A 24 kg spraying drone stands on two level runners, and this is one of them. It passes through two tee fittings with 16.2 mm bores, 30 mm long, centred 50 mm either side of its middle. An M3 cross bolt through each tee stops it from sliding and turning. Outboard of each tee it carries a foam sleeve 112 mm long with a 15.5 mm bore, which meets the ground. A hard landing puts 712 N on one runner, and if a corner touches first, all of it can come at the middle of one sleeve, 122 mm from the runner's middle. Mud, wet grass and crop chemicals are usual. Production is 2,000 a year.

A straight tube does this job: 16 mm outside, to slide through the tees and grip the foam, sawn from 6061-T6 stock and drilled in a jig.

The corner landing sets the wall. From the tee's mouth, 65 mm out, to the sleeve's middle is 57 mm, so the moment is 712 N x 0.057 m = 40.6 N m. With a 1.5 mm wall the section modulus is 227 mm³ and the stress 179 MPa, below the yield of about 240. A 1 mm wall has 166 mm³ and would reach 245 MPa, which leaves no margin.

The length is 356 mm. That holds both sleeves flush with the ends and leaves 1 mm between each sleeve and its tee. The two 3.4 mm cross holes lie 50 mm from the middle, inside the tees, so the most stressed section at the tee's mouth is not pierced. Anodising resists the chemicals.

The part in FreeCAD (millimetres):

```python
"""Skid. The runner lies along z with one end at z = 0, so its middle is at z = 178. The cross holes run along x."""

import math

import FreeCAD as App
import Part
from FreeCAD import Vector

M3_CLEAR = 3.4
LEG_Y = 50
LEG_D = 16
LEG_WALL = 1.5
SKID_L = 356
SKID_HOLES = [(SKID_L / 2 - LEG_Y, 0), (SKID_L / 2 + LEG_Y, 0)]
d = LEG_D
wall = LEG_WALL
length = SKID_L
holes = SKID_HOLES
hole = M3_CLEAR

tube = Part.makeCylinder(d / 2, length).cut(Part.makeCylinder(d / 2 - wall, length))
for z, angle in holes:
    a = math.radians(angle)
    axis = Vector(math.cos(a), math.sin(a), 0)
    tube = tube.cut(Part.makeCylinder(hole / 2, 2 * d, Vector(0, 0, z) - axis * d, axis))

result = tube
Part.show(result)
```
